In a drone motor, two 5 × 11 × 5 mm shielded ball bearings sit on one shaft. Something must carry force between their inner rings while the shaft is pressed in, because that force would dent the ball tracks.

- Datum: the upper face of the lower bearing. The upper bearing starts 8.5 mm above it.
- Inner rings: 5 mm bore, 6.9 mm outside. Shields and outer rings begin beyond that and must not be touched.
- Between the bearings, the 6061 aluminium housing has a 9 mm bore. Its length there varies slightly from piece to piece and is measured.
- The 5 mm shaft comes last and must find its way through.
- Pressing force: up to 750 N. A hollow anvil under the lower bearing's inner ring takes it up.
- Afterwards the part turns with the shaft, up to 7,550 rpm, at −10 to 40 °C.
- 900 a year.

Only a narrow ring is available at each end. The sleeve is 8.4 mm outside, and both ends are coned down to 6.2 mm so that they miss shields and outer rings even before the shaft has centred the sleeve. With the bore's chamfers, each end face has 4.7 mm². 750 N gives 160 MPa, under the 240 MPa at which 6061-T6 yields.

The 8.4 mm body lies in the 9 mm housing bore with 0.3 mm all round. That keeps the loose sleeve near the axis until the shaft arrives, but it can still lie 0.3 mm off while the shaft already presses on the upper inner ring. Ends as wide as the inner rings, 6.9 mm, would then reach 0.3 mm past them, over shields and outer rings. Ends of 6.2 mm stay 0.05 mm inside the rings' edge. The 5.1 mm bore and its 0.3 mm chamfers lead the shaft in.

I use the housing's own alloy, so both lengths grow alike with temperature. Each sleeve is turned and parted off, then faced to its housing's measured length within 0.02 mm, nominally 8.5 mm. The faced end gets its cone and chamfer last, because every 0.1 mm faced off a finished cone would widen the end by 0.2 mm. The sleeve is left uncoated.

The part in CadQuery (millimetres):

```python
"""Bearing spacer. Its ends touch only the inner rings of the 685 bearings, even while it lies loose in the housing's 9 mm bore."""

import cadquery as cq

LEAD_IN = 0.3
BEARING_685 = (5, 6.9, 7.3, 11, 5)
BEARING_Z, LAND_D = (2.5, 16), 9
BEARING_SPACER = (BEARING_685[0] + 0.1, LAND_D - 0.6, BEARING_Z[1] - BEARING_Z[0] - BEARING_685[4])  # bore, outside, length
SPACER_END_D = BEARING_685[1] - (LAND_D - BEARING_SPACER[1]) - 0.1  # stays on the inner rings with the sleeve against the housing


def bearing_spacer_section():
    inside, outside, length = BEARING_SPACER
    hole, rim, face = inside / 2, outside / 2, SPACER_END_D / 2
    return [(hole + LEAD_IN, 0), (face, 0), (rim, rim - face), (rim, length - rim + face), (face, length),
            (hole + LEAD_IN, length), (hole, length - LEAD_IN), (hole, LEAD_IN)]


section = bearing_spacer_section()

result = cq.Workplane("XZ").polyline(section).close().revolve(360, (0, 0), (0, 1))
```
